- Sits between a drone's arm and the rangefinder that hangs below it, looking at the floor.
- Above: a 15 mm square tube. Datum: the centre of its underside.
- Below: the rangefinder's flat flange, with four M3 holes on a 27.4 mm square centred on the datum. It weighs 20 g.
- Four M3 bolts run down past the arm from an upper clamp half, whose sides end 2.5 mm above the datum. The bolts must be able to tighten on the arm.
- A hard landing triples the weight.
- Quantity: one a year, for indoor use.

This piece gives the rangefinder a flat seat and keeps it in line with the arm. A shallow tray does both: a 2 mm floor under the tube, with lips 1.5 mm high on either side. The lips are 15.3 mm apart, so the arm drops in with 0.15 mm of play each way. They end 1 mm below the upper half, so the bolts squeeze the tube and the halves never touch.

The floor is 43 mm long for a steady seat. Ears 7.5 mm wide carry the four bolt holes on the 27.4 mm square, so the same bolts hold the rangefinder's flange. The ears are as thick as floor and lip together, 3.5 mm, because the bolts pull on them outside the arm.

The underside is one flat face. I print it in PETG lying on that face, with no supports, and the rangefinder then sits square.

The part in FreeCAD (millimetres):

```python
"""Clamp cradle."""

import FreeCAD as App
import Part
from FreeCAD import Vector

M3_CLEAR = 3.4
ARM = 15
LIDAR_HOLES = 27.4
CLAMP_L, CLAMP_WALL, CLAMP_PLAY, CLAMP_EAR_D = 43, 2, 0.15, 7.5
CLAMP_LIP = 1.5


def clamp_ears(z, height):
    """The four ears that the rangefinder and both halves of its clamp share."""
    h = LIDAR_HOLES / 2
    r = CLAMP_EAR_D / 2
    slots = []
    holes = []
    for x in (-h, h):
        outline = Part.Wire([
            Part.LineSegment(Vector(x + r, -h, z), Vector(x + r, h, z)).toShape(),
            Part.Arc(Vector(x + r, h, z), Vector(x, h + r, z), Vector(x - r, h, z)).toShape(),
            Part.LineSegment(Vector(x - r, h, z), Vector(x - r, -h, z)).toShape(),
            Part.Arc(Vector(x - r, -h, z), Vector(x, -h - r, z), Vector(x + r, -h, z)).toShape(),
        ])
        slots.append(Part.Face(outline).extrude(Vector(0, 0, height)))
        for y in (-h, h):
            holes.append(Part.makeCylinder(M3_CLEAR / 2, height + 2, Vector(x, y, z - 1)))
    return [slot.cut(holes) for slot in slots]


inside = ARM + 2 * CLAMP_PLAY
width = inside + 2 * CLAMP_WALL
height = CLAMP_LIP + CLAMP_WALL

cradle = Part.makeBox(CLAMP_L, width, height, Vector(-CLAMP_L / 2, -width / 2, -CLAMP_WALL))
cradle = cradle.multiFuse(clamp_ears(-CLAMP_WALL, height)).removeSplitter()
channel = Part.makeBox(CLAMP_L + 2, inside, CLAMP_LIP + 1, Vector(-CLAMP_L / 2 - 1, -inside / 2, 0))
cradle = cradle.cut(channel).removeSplitter()

result = cradle
Part.show(result)
```
